In a polishing machine's belt drive, this part takes 185 N m from a pulley to a spindle that slides 150 up and down through it; the spindle has 20 involute teeth of module 2.5 with a pressure angle of 20 degrees, and is 55 over them. Measured up from the pulley's underside, the pulley offers an 80 bore 15 deep and four M8 threads on a 100 circle, two 70 x 110 x 20 ball bearings sit from 24 to 64 under an M70 x 2 nut 12 high, and at 124 a collar on the spindle must land on the part with 2.9 kN if the head leaves the stone. The quill below rises to 21 under the datum, and the lower end of the spindle's teeth then stands at the datum; the spline runs in grease, and 60 are needed a year.

Sliding under torque calls for low pressure on the teeth and a tough steel, so the sleeve is turned from 42CrMo4 and the internal spline is cut afterwards. The spline is 89 long, of which at least 79 is engaged. The pressure is about 7,400 / (20 x 79 x 4.75) = 1 MPa.

Above the spline the bore opens to 56. That clears the spindle's teeth and shortens the cut.

Outside, a 120 x 10 flange bolts under the pulley and leaves 11 over the raised quill. A 79.93 register centres the pulley, and its end is the bearings' shoulder. The 70 seat follows, with a relief groove for the nut's thread. A 66 neck then reaches up to 124 as the collar's stop, where 2.9 kN makes about 4 MPa on the face between the chamfers.

The part in CadQuery (millimetres):

```python
"""Spline sleeve. z = 0 is the flange's underside, 10 below the pulley's underside."""

import math
import cadquery as cq

SIDES = (-1, 1)
CLEAR = {4: 4.5, 5: 5.5, 6: 6.6, 8: 9, 10: 11, 12: 13.5, 14: 16, 16: 17.5, 20: 22}

PULLEY_PCD = 100
SPLINE_MODULE = 2.5
SPLINE_TEETH = 20

# Rows: (diameter, length), from z = 0 up
OUTER = ((120, 10), (79.93, 24), (70, 55), (66, 45))
INNER = ((45, 89), (56, 45))
# diameter of the land, diameter of the floor, middle, width of the floor
GROOVE = (70, 67, 71, 4)
EDGE = 0.6
LENGTH = sum(length for _, length in OUTER)


def flanks(module, teeth, thinner, root=1.25, tip=1.0):
    """The involute flanks of a 20 degree gear as lists of points, anticlockwise, with a tooth on +x."""
    pitch_r, angle = module * teeth / 2, math.radians(20)
    base_r, root_r, tip_r = pitch_r * math.cos(angle), pitch_r - root * module, pitch_r + tip * module
    first = max(base_r, root_r)
    radii = [root_r] * (root_r < base_r) + [first + (tip_r - first) * f for f in (0, 0.2, 0.45, 0.72, 1)]

    def half(r):
        roll = math.acos(min(base_r / r, 1))
        return (math.pi * module / 2 - thinner) / (2 * pitch_r) + math.tan(angle) - angle - math.tan(roll) + roll

    return [[(r * math.cos(a), r * math.sin(a)) for r in radii[::-s] for a in [2 * math.pi * k / teeth + s * half(r)]] for k in range(teeth) for s in SIDES]


def spline_bore():
    return [p for flank in flanks(SPLINE_MODULE, SPLINE_TEETH, 0, root=0.9, tip=1.15) for p in flank]


# Stepped outside, each standing corner chamfered
(flange_d, flange_t), *steps = OUTER
body = cq.Workplane("XY").circle(flange_d / 2).extrude(flange_t).edges("%CIRCLE").chamfer(EDGE)
for d, length in steps:
    body = (
        body.faces(">Z").workplane()
        .circle(d / 2).extrude(length)
        .faces(">Z").edges().chamfer(EDGE)
    )

# Stepped bore
(bore_d, _), (top_d, top_depth) = INNER
body = (
    body.faces(">Z").workplane()
    .cboreHole(bore_d, top_d, top_depth)
    .edges("%CIRCLE").edges(cq.selectors.RadiusNthSelector(0)).chamfer(EDGE)
    .faces(">Z").edges(cq.selectors.RadiusNthSelector(0)).chamfer(EDGE)
)

land, floor, middle, width = GROOVE
groove = (
    cq.Workplane("XY", origin=(0, 0, middle - width / 2))
    .circle(land / 2).circle(floor / 2).extrude(width)
)
spline = cq.Workplane("XY").polyline(spline_bore()).close().extrude(LENGTH)
bolt_holes = (
    cq.Workplane("XY")
    .polarArray(PULLEY_PCD / 2, 0, 360, 4)
    .circle(CLEAR[8] / 2).extrude(flange_t)
)

result = body.cut(groove).cut(spline).cut(bolt_holes)
```
